- Job: catch workshop dust from the air that a fan blows into an electrical cabinet. Users wash it and put it back.
- It lies in a square pocket, 138 mm wide at the mouth and 137.7 mm at the seat.
- Datum is the seat: two ledges, 3.6 mm wide, along the left and right sides. Between them 130.5 mm is open.
- The cover's slats close the pocket 8.5 mm above the seat. Nothing else holds the pad.
- Air: about 93 m³/h, straight through. None may slip round the edges.
- Indoors, up to 40 °C.
- 20,000 a year, plus spares.

Washing rules out paper, so the pad is open-cell polyurethane foam, which catches dust through its depth. The open area is 130.5 × 137.7 ≈ 18,000 mm², so 93 m³/h passes at about 1.4 m/s.

It is die-cut from sheet, which suits a plain square with 1 mm corner radii. Foam cuts to about 1 mm, so the side is 139 mm: even a pad cut 1 mm small still fills the 138 mm mouth, and a normal one presses on all four walls.

The thickness is a stock 9.5 mm. The cover squeezes it by 1 mm onto the two ledges, which holds it without any fastening.

The model, in build123d:

```python
"""Filter pad."""

from build123d import *

PAD_SIDE, PAD_R = 139, 1  # 1 mm over the well, so that its edges seal
PAD_T = 9.5  # 3/8 inch sheet: the slats pinch it by 1 on the well's ledges

with BuildPart() as pad:
    with BuildSketch():
        RectangleRounded(PAD_SIDE, PAD_SIDE, PAD_R)
    extrude(amount=PAD_T)

result = pad.part
```
